A garden rover's battery stands on a flat deck, and one of these locates it at each end. A strap, not this part, holds it down.
- Battery: 151 x 65 x 94 mm high, 2.1 kg, on a 2 mm rubber pad. Makes vary, up to 153 x 66.
- Datum: the battery's centre, at deck level. Two M3 screws go through deck and rail 96 mm along its length from there, 8 mm either side of its centre line. The deck ends at 108 mm.
- Stop the battery endways and sideways against 3 g knocks, 62 N.
- The battery is put in by hand from one end, over this part. There is 70 mm of free height above the seated battery, and its terminals take 8 mm of that.
- Damp greenhouse air.
- 40 a year.

One piece of 2 mm 5052, laser-cut and bent, can stop the battery in both directions. The web stands 77.5 mm from the centre, and two wings folded inward stand 68 mm apart. A pair of brackets makes a nest of 155 x 68 mm, which leaves the largest block 1 mm a side.

Endways, 62 N at the top of the 64 mm wide web gives 62 x 25 / 43 = 36 MPa. Sideways, half of it on a wing's tip gives about 46 MPa at the root.

The rest eases loading. The web's top flares outward by 30 degrees and the wings' top edges slope down toward their tips, so the block finds its way in. The whole bracket is about 34 mm high, well within the free height. The wings start 8 mm up, clear of the foot's bend. The foot turns outward, where a driver reaches its screws with the battery in place. It is anodised.

The part in FreeCAD (millimetres):

```python
"""Battery bracket. The web's top is flared to lead the battery in.

The origin lies at deck level on the web's inner face, 77.5 mm from the battery's centre; y points away from the battery, z up.
"""

import math
import FreeCAD as App
import Part
from FreeCAD import Vector

CHANNEL = 32
SHEET = 2
PITCH = 16
RING = PITCH / 2  # from the battery's centre line to each screw
FRAME_W = 224
SIDE_Y = (FRAME_W - CHANNEL) / 2
M3_CLEAR = 3.4
KEEPER_Y, KEEPER_GAP, KEEPER_FOOT = 77.5, 68, 27  # the nest takes a block of up to 153 x 66
KEEPER_H, FLARE_L, FLARE_ANGLE, WING_L, WING_Z, WING_TOP, WING_TIP = 27, 8, 30, 18, 8, 24, 14


def polar(radius, angle, centre=(0, 0)):
    return centre[0] + radius * math.cos(math.radians(angle)), centre[1] + radius * math.sin(math.radians(angle))


def bent_strip(points, thickness):
    """The section of a strip whose middle runs through the points, bent at a radius of one thickness."""
    radius = 1.5 * thickness
    points = [Vector(x, y, 0) for x, y in points]
    runs = [(b - a).normalize() for a, b in zip(points, points[1:])]
    normals = [Vector(-d.y, d.x, 0) for d in runs]
    sides, starts, ends = [], [], []
    for offset in (-thickness / 2, thickness / 2):
        lines = []
        start = points[0] + normals[0] * offset
        starts.append(start)
        for i, corner in enumerate(points[1:-1]):
            before, after = runs[i], runs[i + 1]
            half_turn = before.getAngle(after) / 2
            setback = radius * math.tan(half_turn)
            inward = (after - before).normalize()
            centre = corner + inward * (radius / math.cos(half_turn))
            a = corner - before * setback + normals[i] * offset
            b = corner + after * setback + normals[i + 1] * offset
            middle = centre - inward * (a - centre).Length
            lines += [Part.LineSegment(start, a), Part.Arc(a, middle, b)]
            start = b
        end = points[-1] + normals[-1] * offset
        lines.append(Part.LineSegment(start, end))
        ends.append(end)
        sides.append(lines)
    outline = sides[0] + [Part.LineSegment(*ends)] + sides[1][::-1] + [Part.LineSegment(*starts)]
    return Part.Face(Part.Wire([line.toShape() for line in outline]))


KEEPER_HOLES = [(x, SIDE_Y - KEEPER_Y) for x in (-RING, RING)]

mid, side, half = SHEET / 2, (KEEPER_GAP + SHEET) / 2, KEEPER_GAP / 2 - SHEET

# web and foot, drawn in the YZ plane
section = bent_strip([polar(FLARE_L, 90 - FLARE_ANGLE, (mid, KEEPER_H)), (mid, KEEPER_H), (mid, mid), (KEEPER_FOOT, mid)], SHEET)
section.Placement = App.Placement(Vector(-half, 0, 0), App.Rotation(Vector(1, 1, 1), 120))
bracket = section.extrude(Vector(2 * half, 0, 0))
foot_corners = [e for e in bracket.Edges if abs(e.CenterOfMass.y - KEEPER_FOOT) < 0.01 and abs(e.Length - SHEET) < 0.01]
bracket = bracket.makeFillet(SHEET, foot_corners)

# wings, with their tops cut off at a slant
wings = bent_strip([(-side, -WING_L), (-side, mid), (side, mid), (side, -WING_L)], SHEET)
wings.translate(Vector(0, 0, WING_Z))
bracket = bracket.fuse(wings.extrude(Vector(0, 0, WING_TOP - WING_Z))).removeSplitter()
slant = [(-WING_L, WING_TIP), (-2 * SHEET, WING_TOP), (-WING_L, WING_TOP), (-WING_L, WING_TIP)]
slant = Part.Face(Part.makePolygon([Vector(-KEEPER_GAP, y, z) for y, z in slant]))
bracket = bracket.cut(slant.extrude(Vector(2 * KEEPER_GAP, 0, 0)))

for x, y in KEEPER_HOLES:
    bracket = bracket.cut(Part.makeCylinder(M3_CLEAR / 2, SHEET, Vector(x, y, 0)))

result = bracket.removeSplitter()
Part.show(result)
```
